- Body of a watertight electronics housing, under 1 MPa of outside pressure.
- Two flat end caps, 210 × 154 mm, stand 412 mm apart. Each has four M5 screws, 8 mm in from both edges at the corners.
- Each cap carries an O-ring whose line runs 4 mm inside the cap's outline, with 29 mm corners.
- A chassis plate, 190 mm wide and 4 mm thick, slides in from one end. Its middle plane is 8 mm below the housing's centre.
- The guard round it leaves 182 mm of height and 280 mm of width.
- Salt water outside, dry inside.
- 25 a year.

A round tube would resist pressure better, but round a 190 mm chassis it would not go into 182 mm of height. So the section is flat-sided and follows the caps, and the wall must work in bending.

With 9 mm of 6061-T6, treated as a closed frame of 201 × 145 mm, the wide wall sees 2,360 N·mm per mm. That is 175 MPa, and compression makes it about 183, against 240 MPa yield. The margin of 1.3 calls for a pressure test.

Inside corners of 24 mm radius leave metal for M5 threads outside the O-ring's line, so no screw hole can leak. An extrusion gives this shape along the full length, together with two pairs of ribs that guide the chassis in 4.8 mm slots. It is sawn to length, the ends are ground flat for the O-rings, and eight holes are tapped.

The part in build123d (millimetres):

```python
"""Housing tube, drawn on end: z runs along it from the centre of one end, and y points up in use.

HOUSING_X, HOUSING_Z and CHASSIS_Z are places on the whole machine; CHASSIS_Z is the underside of the chassis plate.
"""

from build123d import *

AFT = (1, 0, 0)
RIGHT = (0, 1, 0)
UP = (0, 0, 1)
DOWN = (0, 0, -1)
HANGS = (Align.CENTER, Align.CENTER, Align.MAX)
SIGNAL_PORT, POWER_PORT = 11.11, 15.88  # bulkhead threads 7/16-20 UNF and 5/8-18 UNF
PITCH = {3: 0.5, 4: 0.7, 5: 0.8, 6: 1, 8: 1.25, 10: 1.5, 12: 1.75, SIGNAL_PORT: 1.27, POWER_PORT: 1.411}
HULL_WALL = 9
HULL_R = 7
HULL_ROOM_R = 24
HULL_SCREW_IN = 8
HOUSING_X, HOUSING_W, HOUSING_H, HOUSING_Z, HOUSING_CAP_T = (-319, 125), 210, 154, 496, 16
HOUSING_L = HOUSING_X[1] - HOUSING_X[0] - 2 * HOUSING_CAP_T
CHASSIS_T = 4
CHASSIS_Z = 486


def at(point, way=UP, x=None):
    """A place whose z axis points along way."""
    return Plane(origin=point, z_dir=way, x_dir=x or (RIGHT if abs(way[0]) > 0.9 else AFT)).location


def on_top(z, points):
    return [Location((x, y, z)) for x, y in points]


def corners(w, h, inset):
    return [(i * (w / 2 - inset), j * (h / 2 - inset)) for i in (-1, 1) for j in (-1, 1)]


def tap_drill(d):
    return round(d - PITCH[d], 1)


def drill(places, d, depth):
    with Locations(*places):
        Cylinder(d / 2, depth, align=HANGS, mode=Mode.SUBTRACT)


def tap(places, d, depth):
    """Blind threads, drilled three pitches deeper."""
    drill(places, d, depth)
    drill(places, tap_drill(d), depth + 3 * PITCH[d])


def outline(points, radius=0, plane=Plane.XY):
    """A sketch of a polygon with rounded corners."""
    clockwise = sum((b[0] - a[0]) * (b[1] + a[1]) for a, b in zip(points, [*points[1:], points[0]])) > 0
    with BuildSketch(plane) as sketch:
        Polygon(*(points[::-1] if clockwise else points), align=None)
        if radius:
            fillet(sketch.vertices(), radius)
    return sketch.sketch


def panel(x0, x1, y0, y1, radius=0, plane=Plane.XY):
    return outline([(x0, y0), (x1, y0), (x1, y1), (x0, y1)], radius, plane)


def centred(w, h, radius=0, plane=Plane.XY):
    return panel(-w / 2, w / 2, -h / 2, h / 2, radius, plane)


def hull_line(w, h, inset, plane=Plane.XY):
    """The line that runs round a pressure housing's room, inset from its outside."""
    return centred(w - 2 * inset, h - 2 * inset, HULL_ROOM_R + HULL_WALL - inset, plane)


def tube_ends(screws, length):
    return on_top(length, screws) + [at((x, y, 0), DOWN) for x, y in screws]


HOUSING_SCREWS = corners(HOUSING_W, HOUSING_H, HULL_SCREW_IN)

slot, wall = CHASSIS_Z + CHASSIS_T / 2 - HOUSING_Z, HOUSING_W / 2 - HULL_WALL
with BuildPart() as tube:
    with BuildSketch():
        add(centred(HOUSING_W, HOUSING_H, HULL_R))
        add(hull_line(HOUSING_W, HOUSING_H, HULL_WALL), mode=Mode.SUBTRACT)
        with Locations(*[(i * wall, slot + j * (CHASSIS_T / 2 + 2.4)) for i in (-1, 1) for j in (-1, 1)]):
            RectangleRounded(12, 4, 1)  # guides of the chassis
    extrude(amount=HOUSING_L)
    tap(tube_ends(HOUSING_SCREWS, HOUSING_L), 5, 13)

result = tube.part
```
